- A walking toy has one of these on each side. It moves round a circle of 15 mm radius without tilting, and for half of each turn it stands on the floor and carries the body.
- Three 2 mm crank pins pass through it. From the drive pin, as (back, up): (0, 0), (−21, −19.5) and (45.5, −15.5).
- On each pin there is 3.1 mm between crank and retaining collar for the plate and its play.
- Two foam pads, 9 mm across and 3 thick, stick underneath. Their undersides must lie 38.5 mm below the drive pin.
- The cranks sweep 17.6 mm round their pins, close to the plate's inner face. The pads overhang into that space and must stay clear.
- The body's weight lies about 30 mm behind the drive shaft. It must stay between the pads even with the plate 15 mm forward.
- Worst load 1 N, up to 230 rpm. Yearly need: 100,000.

One rigid piece has to join three pins and two feet, so I cut an inverted V from 2.5 mm plywood by laser. It leaves 0.6 mm of play between crank and collar.

The legs slope at 45° and are 10 mm wide, with the peak 13.5 mm behind the drive pin. All three pins then fall inside the legs. The least wood is at the rear hole, 2.4 mm to the outer edge. Holes are 2.3 mm; three cranks on one plate need that play, or small errors in their spacing would bind.

The soles lie 35.5 mm below the drive pin, which leaves 3 for the pads. Each has a flat 5.2 mm long, centred 33.6 mm ahead and 60.6 behind. With the plate fully forward the rear pad is still at 45.6, behind the weight. The front pad clears its crank by about 1 mm.

The peak and arch have 10 mm radii, the toes 3 and the heels 4.

The model, in build123d:

```python
"""Leg plate."""

from math import cos, radians, sin
from build123d import *

PLY = 2.5
SHAFTS = {"drive": (0, 0), "front": (-21, -19.5), "rear": (45.5, -15.5)}  # (back, up) from the drive pin
RUN_HOLE = 2.3
LEG_SLOPE = 45
LEG_APEX, LEG_WIDTH, SOLE_Z = (13.5, 21.5), 10, -35.5
APEX_R, ARCH_R, LEG_TOE_R, HEEL_R = 10, 10, 3, 4


def polar(length, angle):
    return Vector(length * cos(radians(angle)), length * sin(radians(angle)))


def rounded_outline(edges):
    """A face from its straight edges in turn: (a point on the edge, its slope, the radius to the next edge)."""
    corners = []
    for (p, a, radius), (q, b, _) in zip(edges, edges[1:] + edges[:1]):
        along = (Vector(q) - Vector(p)).cross(polar(1, b)).Z / sin(radians(b - a))
        corners.append((Vector(p) + polar(along, a), radius))
    with BuildSketch() as outline:
        Polygon(*[point for point, _ in corners], align=None)
        for point, radius in corners:
            fillet(outline.vertices().sort_by_distance(point)[0], radius)
    return outline.sketch


apex = Vector(LEG_APEX)
arch = apex - (0, LEG_WIDTH / cos(radians(LEG_SLOPE)))
outline = rounded_outline([
    (apex, LEG_SLOPE, LEG_TOE_R),
    ((0, SOLE_Z), 0, HEEL_R),
    (arch, LEG_SLOPE, ARCH_R),
    (arch, -LEG_SLOPE, HEEL_R),
    ((0, SOLE_Z), 0, LEG_TOE_R),
    (apex, -LEG_SLOPE, APEX_R),
])
with BuildPart() as plate:
    with BuildSketch():
        add(outline)
        with Locations(*SHAFTS.values()):
            Circle(RUN_HOLE / 2, mode=Mode.SUBTRACT)
    extrude(amount=PLY)

result = plate.part
```
